Please design the strip that guides the hatch's lower edge at the front of a drone's body. Without it, the thin hatch could be pushed inward past the belly shell.

It lies on a flat plywood side rail whose upper face is the parting plane between belly and hatch. The rail reaches 9 mm inward from the shell.

Take the body's axis as datum; it lies in the parting plane. The hatch is a shell of revolution, 1.3 mm thick. Its outside radius is 104 (1 − (d/654)^2.6)^0.42 mm, at d mm ahead of the body's widest section. The strip's bay runs from d = 525.7 at the front, behind the nose's lip, to d = 338.1 at the bay frame. On one side a 3 mm cable runs past its inner edge, and is laced to the strip. The hatch must lift off by hand after repainting. One is needed on each side, so 50 a year.

The rail below is flat plywood, so the coaming is too: 4 mm aircraft plywood, laser-cut. It bonds well to the rail, and the laser follows the curve without tooling. A flat piece also serves the other side when turned over.

The outer edge follows the hatch's inside with 0.6 mm of play, room for paint and a hatch that has moved a little. The cut edge is square while the hatch curves inward above the parting plane, so the strip's top corner comes closest. I set the play at that corner. At the foot it is about 0.1 mm more.

The inner edge runs flush with the rail's, 9 mm from the shell, so the cable meets no step. That leaves a strip a little over 8 mm wide and 188 mm long. It stiffens the rail as well.

The cable is laced through three 3 mm holes, 4 mm from the inner edge, at d = 360, 420 and 480. Without them no cord could pass round the strip, as it is glued to the rail. They leave 2.5 mm of wood toward the cable. The laser cuts them with the outline, and on the cable's side they guide a 3 mm drill on through the rail once the two are glued. I ask the rail's designer to allow for those three holes.

The model, in FreeCAD:

```python
"""Front coaming, port side. x runs outward from the body's axis, y aft, z up from the rail's top; y = -60 - d."""

import math
import FreeCAD as App
import Part
from FreeCAD import Vector

BOND = 0.1  # gap at the bay frame
SEAM = 0.3  # gap behind the nose's lip
NOSE_Y, WAIST_Y, TAIL_Y, HULL_R = -714, -60, 689, 104
NOSE_FULLNESS, TAIL_FULLNESS = (2.6, 0.42), (1.8, 0.72)
SHELL = 1.3
NOSE_JOINT = -600
LIP = 14  # lap of a printed section under the formed shells
BAY_FRAME_Y = -398
RAIL_W = 9
COAMING_T = 4
HATCH_PLAY = 0.6
LACING_D, LACING_IN, LACING_AT = 3, 4, (360, 420, 480)  # holes for the cable's lacing: diameter, distance from the inner edge, d


def hull_radius(y):
    end, (p, q) = (NOSE_Y, NOSE_FULLNESS) if y < WAIST_Y else (TAIL_Y, TAIL_FULLNESS)
    return HULL_R * max(1 - ((y - WAIST_Y) / (end - WAIST_Y)) ** p, 0) ** q


def hull_slope(y):
    return (hull_radius(y + 0.05) - hull_radius(y - 0.05)) / 0.1


def inner_radius(y, inset):
    return hull_radius(y) - inset * math.hypot(1, hull_slope(y))


def spline(points):
    curve = Part.BSplineCurve()
    curve.interpolate(points)
    return curve.toShape()


FRONT_BAY = (NOSE_JOINT + LIP + SEAM, BAY_FRAME_Y - BOND)
bay = FRONT_BAY
thickness = COAMING_T
play = HATCH_PLAY

ys = [bay[0] + (bay[1] - bay[0]) * k / 8 for k in range(9)]
outer = [Vector(math.sqrt(inner_radius(y, SHELL + play) ** 2 - thickness ** 2), y, 0) for y in ys]
inner = [Vector(inner_radius(y, SHELL) - RAIL_W, y, 0) for y in ys]
strip = Part.Face(Part.Wire([
    spline(outer),
    Part.LineSegment(outer[-1], inner[-1]).toShape(),
    spline(inner),
    Part.LineSegment(inner[0], outer[0]).toShape(),
]))
coaming = strip.extrude(Vector(0, 0, thickness))

holes = [
    Part.makeCylinder(LACING_D / 2, thickness + 2, Vector(inner_radius(y, SHELL) - RAIL_W + LACING_IN, y, -1))
    for y in [WAIST_Y - d for d in LACING_AT]
]  # drilled on through the rail on the cable's side

result = coaming.cut(holes)
Part.show(result)
```
